- Seals a servo's lead where it leaves the case, and takes the pull on it. Mud, rain and short dunking; some grease inside.
- Datum: the case's end face, on the flat base that closes the case from below.
- The case wall is 1.2 to 1.3 mm thick, with a notch 6 mm wide and 2.3 high, open towards the base. The base's O-ring, of 0.6 mm cord, crosses under the notch in a groove 0.8 wide and 0.43 deep, which starts 0.4 mm in from the end face.
- The lead is a ribbon of three 1.3 mm wires side by side, its centre 1.3 mm above the base.
- Inside, a circuit board starts 2.6 mm from the end face, and two ribs on the base leave 8.8 mm between them.
- Outside, at most 4 mm long and 3 mm high, because the case is tilted through a tight chassis opening lead first.
- 50,000 a year, fitted by hand.

The notch is open below, so the base itself can do the squeezing. I make the waist 6.3 wide and 2.6 high for a notch of 6 x 2.3. Pushing it into the notch squeezes it 0.3 mm across, and closing the case does the same in height, so all four sides seal. Below, the waist also presses on the base's O-ring, in place of the wall that the notch takes away.

Nitrile stands grease and water, and compression moulding suits a small solid piece. A side core forms the lead's way.

That way follows the ribbon's own section: three 1.1 mm holes joined by a 0.5 mm slit. Each wire is gripped by 0.2 mm, with 0.75 mm of rubber above and below.

Flanges of 0.9 mm on both faces of the wall stop the grommet being pulled through. They are 7.6 wide, which passes between the ribs, and the inner one ends 0.4 short of the board. A tapered nose, which ends 3.5 mm out from the case, supports the lead where it bends.

The part in FreeCAD (millimetres):

```python
"""Grommet. Origin on the base, in the case's end face; the lead runs along X"""

import math

import FreeCAD as App
import Part
from FreeCAD import Vector

CASE_WALL = 1.3
NOTCH_W, NOTCH_H = 6, 2.3  # low, so that the case tilts lead first into a chassis opening of 41 x 20.5
GROMMET_SQUEEZE, GROMMET_RIM, GROMMET_FLANGE, GROMMET_NOSE, WIRE_H = 0.3, 0.8, 0.9, 3.5, 1.3
WIRE_D = 1.3
WIRE_SQUEEZE, WIRE_WEB = 0.2, 0.5  # the grommet seals the lead and takes its pull


def lead_way(x):
    """The ribbon's own section, a little tight."""
    r = (WIRE_D - WIRE_SQUEEZE) / 2
    h = WIRE_WEB / 2
    d = math.sqrt(r**2 - h**2)  # from a wire's centre to where the web meets it

    def at(y, z):
        return Vector(x, y, WIRE_H + z)

    outline = [
        Part.Arc(at(-WIRE_D + d, h), at(-WIRE_D - r, 0), at(-WIRE_D + d, -h)),
        Part.LineSegment(at(-WIRE_D + d, -h), at(-d, -h)),
        Part.Arc(at(-d, -h), at(0, -r), at(d, -h)),
        Part.LineSegment(at(d, -h), at(WIRE_D - d, -h)),
        Part.Arc(at(WIRE_D - d, -h), at(WIRE_D + r, 0), at(WIRE_D - d, h)),
        Part.LineSegment(at(WIRE_D - d, h), at(d, h)),
        Part.Arc(at(d, h), at(0, r), at(-d, h)),
        Part.LineSegment(at(-d, h), at(-WIRE_D + d, h)),
    ]
    return Part.Face(Part.Wire([edge.toShape() for edge in outline]))


def box(x, length, width, height):
    """A box from x on, centred on the lead, standing on the base."""
    return Part.makeBox(length, width, height, Vector(x, -width / 2, 0))


width, height = NOTCH_W + 2 * GROMMET_RIM, NOTCH_H + GROMMET_SQUEEZE
grommet = box(0, CASE_WALL, NOTCH_W + GROMMET_SQUEEZE, height)
flange = box(CASE_WALL, GROMMET_FLANGE, width, NOTCH_H + GROMMET_RIM)
inner_flange = box(-GROMMET_FLANGE, GROMMET_FLANGE, width, height)
nose = Part.Face(Part.makePolygon([
    Vector(-GROMMET_FLANGE, -NOTCH_W / 2 - 0.4, 0),
    Vector(-GROMMET_FLANGE, NOTCH_W / 2 + 0.4, 0),
    Vector(-GROMMET_NOSE, NOTCH_W / 2, 0),
    Vector(-GROMMET_NOSE, -NOTCH_W / 2, 0),
    Vector(-GROMMET_FLANGE, -NOTCH_W / 2 - 0.4, 0),
])).extrude(Vector(0, 0, height))
grommet = grommet.multiFuse([flange, inner_flange, nose]).removeSplitter()
grommet = grommet.cut(lead_way(-GROMMET_NOSE).extrude(Vector(2 * GROMMET_NOSE, 0, 0)))

result = grommet
Part.show(result)
```
